We need the sensor window in the nose of a cat toy car; 200,000 a year. Two 940 nm emitters and a receiver look out through it, and it should look black.

Datum A is a level axis across the car. The window continues the body's outside, an arc of 22 mm about A that runs on level behind A's top and falls away sideways on a 27 mm arc. It faces 45° up and forward. Its rounded opening in a silicone skin is about 33 × 27.3 mm, centred 2.65 mm up and back from the 45° line through A; the skin's 0.9 mm rim hooks under the edge.

The body's halves close from the sides. At mid-width, with at least 7.6 mm of room across, they offer a level shelf 17.2 above A, from 11.7 to 7.7 behind it, and an upright face 16.7 ahead, from 3.3 to 0.2 below. The receiver's rubber hood presses on the inside, 5.5 above A. A paw pushes with 15 N.

The window has to pass infrared, look black and take a paw, so I mould it in polycarbonate with a dye that is clear at 940 nm. It is a curved shell 2.2 mm thick whose outside continues the body. The outline is 32.9 × 27.2 mm, with 0.7° of draft along the window's own axis.

Two tabs, 7 mm wide and 1.5 thick, reach into the halves. The upper one lies level on the shelf and the lower one stands against the upright face. A square push of 15 N at 45° therefore splits into about 10.6 N on each, or 10.6/(7 × 1.5) = 1 MPa in shear. Closing the halves traps both tabs, so the window needs no screw or glue.

Pressed at a side edge, the window rocks on these narrow tabs until they touch the pockets' other side. The skin's rim gives way there.

The part in CadQuery (millimetres):

```python
"""Window, in its own frame: the origin is on A at mid-width, Z points out through the window, 45° up and forward, and X up and back.
In the car's frame X points forward and Y up, and A lies at X = 32.5, Y = 22."""

import math
import cadquery as cq

DRAFT = 0.7
REAR_X, FRONT_X, BODY_Y, BODY_R = 2.5, 32.5, 22, 22
CROWN_R, HALF_WIDTH = 27, 19.5
PANEL_IN = 17.9
WINDOW_ANGLE, WINDOW_LOW, WINDOW_HIGH, WINDOW_HALF, WINDOW_FULLNESS = 45, -13.8, 19.1, 13.6, 3.7
WINDOW_T, TAB_HALF, TAB_T = 2.2, 3.5, 1.5
TOP_TAB_X, TOP_TAB_Y, LOW_TAB_X, LOW_TAB_Y = 21, 40.8, 50.85, 17.8  # the tabs' outer tips


def sin(degrees):
    return math.sin(math.radians(degrees))


def cos(degrees):
    return math.cos(math.radians(degrees))


def slope(length):
    return abs(length) * math.tan(math.radians(DRAFT))


WINDOW = cq.Location(cq.Plane(
    origin=(FRONT_X, BODY_Y, 0),
    xDir=(-sin(WINDOW_ANGLE), cos(WINDOW_ANGLE), 0),
    normal=(cos(WINDOW_ANGLE), sin(WINDOW_ANGLE), 0),
))


def in_window(part):
    """A part of the car, in the window's frame."""
    return cq.Workplane(obj=part.val().moved(WINDOW.inverse))


def brick(x0, x1, y0, y1, z0, z1):
    return cq.Workplane().box(x1 - x0, y1 - y0, z1 - z0, centered=False).translate((x0, y0, z0))


def capsule(inset, side):
    """The front and top of the body, inset from its outside and flat at +-side."""
    crown, drop = CROWN_R - inset, BODY_R - CROWN_R
    edge = drop + math.sqrt(crown**2 - side**2)
    section = (
        cq.Workplane("YZ", origin=(FRONT_X, BODY_Y, 0))
        .moveTo(0, -side)
        .lineTo(edge, -side)
        .threePointArc((drop + crown, 0), (edge, side))
        .lineTo(0, side)
        .close()
    )
    front = section.revolve(180, (0, 0, 0), (0, -1, 0))
    top = section.toPending().extrude(REAR_X - FRONT_X)
    return front.union(top)


def window_prism():
    """The window's outline, drawn out along its pull with draft; in the window's frame."""
    middle, length = (WINDOW_HIGH + WINDOW_LOW) / 2, (WINDOW_HIGH - WINDOW_LOW) / 2
    unit = []
    for a in range(45, 405, 9):
        c, s = cos(a), sin(a)
        k = (abs(c) ** WINDOW_FULLNESS + abs(s) ** WINDOW_FULLNESS) ** (1 / WINDOW_FULLNESS)
        unit.append((c / k, s / k))

    def outline(z, g):
        points = [cq.Vector(middle + (length + g) * u, (WINDOW_HALF + g) * v, z) for u, v in unit]
        return cq.Wire.assembleEdges([cq.Edge.makeSpline(points, periodic=True)])

    return cq.Workplane(obj=cq.Solid.makeLoft([outline(4, slope(10)), outline(24, -slope(10))], True))


# The two tabs that the halves close over, in the car's frame.
top_tab = brick(TOP_TAB_X, TOP_TAB_X + 4, TOP_TAB_Y - TAB_T, TOP_TAB_Y, -TAB_HALF, TAB_HALF)
low_tab = brick(LOW_TAB_X - TAB_T, LOW_TAB_X, LOW_TAB_Y, LOW_TAB_Y + 3.9, -TAB_HALF, TAB_HALF)

above = in_window(brick(-20, 60, TOP_TAB_Y - TAB_T, 50, -9, 9)).intersect(
    brick(WINDOW_HIGH - 1.5, 30, -TAB_HALF, TAB_HALF, 0, 30)
)
below = in_window(brick(LOW_TAB_X - TAB_T, 60, 0, 50, -9, 9)).intersect(
    brick(-30, WINDOW_LOW + 1.5, -TAB_HALF, TAB_HALF, 0, 30)
)
inside = in_window(capsule(WINDOW_T, PANEL_IN)).cut(above).cut(below)

result = (
    window_prism()
    .intersect(in_window(capsule(0, HALF_WIDTH)))
    .cut(inside)
    .union(in_window(top_tab))
    .union(in_window(low_tab))
)
```
